- Crossbar of a robot hand: holds two air grippers under one stem.
- Stem: Ø14, coming from above at the bar's centre. Its last 2.8 mm has two flats 10 mm apart, and its end has an M6 thread.
- Grippers: below the bar, 62 mm apart, centred on the stem. Each is 22 mm wide along the bar and 30 mm across it, with two M4 threads 20 mm apart across the bar and an air port at its centre.
- Air: 6 bar, from an M5 push-in fitting above each gripper, sealed to the port by an O-ring of 6 × 1.5.
- Load: about 0.4 kg at each gripper with its cup, plus knocks.
- The grippers must stay square to the stem and not turn on it.
- 1,500 a year.

Each side carries only 0.4 kg at 31 mm, about 0.12 N m, so the joint to the stem sets the thickness, not bending. The bar is 86 × 30 × 10 mm, as wide as the grippers and 1 mm longer than the pair at each end.

The stem sits 5 mm deep. A Ø14 seat centres it, and below that a slot 10.08 mm wide takes its flats, so the hand can't turn if someone knocks it. One M6 screw from below clamps its end onto the 5 mm floor, which holds it upright.

Air goes straight through the bar. An M5 thread over each gripper takes the fitting, and a Ø9 seat, 1.2 mm deep, squeezes the O-ring on the underside. That saves hoses to the grippers' sides.

All the features are pockets and holes from two sides, which suits milling from 6061 plate. Tumbling rounds the edges that hands will touch.

The part in CadQuery (millimetres):

```python
"""Gripper bar."""

import cadquery as cq

STEM_D = 14
STEM_SEATS = (8, 5)
TENON_SLOT = (21, 10.08, 2.5)
AIR_SEAT = (9, 1.2)
BAR = (86, 30, 10)
GRIPPER_X = 31
GRIPPER_HOLES = 20
CLEARANCE = {2: 2.4, 2.5: 2.9, 3: 3.4, 4: 4.5, 6: 6.6}

result = (
    cq.Workplane("XY")
    .rect(BAR[0], BAR[1])
    .extrude(-BAR[2])
    .edges("|Z")
    .fillet(3)
    .faces(">Z")
    .workplane(origin=(0, 0, 0))
    .cboreHole(CLEARANCE[6], STEM_D, STEM_SEATS[1] - TENON_SLOT[2])
    .faces(">Z")
    .workplane(origin=(0, 0, 0))
    .slot2D(*TENON_SLOT[:2])
    .cutBlind(-STEM_SEATS[1])
    .faces(">Z")
    .workplane(origin=(0, 0, 0))
    .rarray(2 * GRIPPER_X, GRIPPER_HOLES, 2, 2)
    .hole(CLEARANCE[4])
    .faces("<Z")
    .workplane(origin=(0, 0, -BAR[2]))
    .rarray(2 * GRIPPER_X, 1, 2, 1)
    .cboreHole(5, AIR_SEAT[0], AIR_SEAT[1])  # M5 air passages
)
```
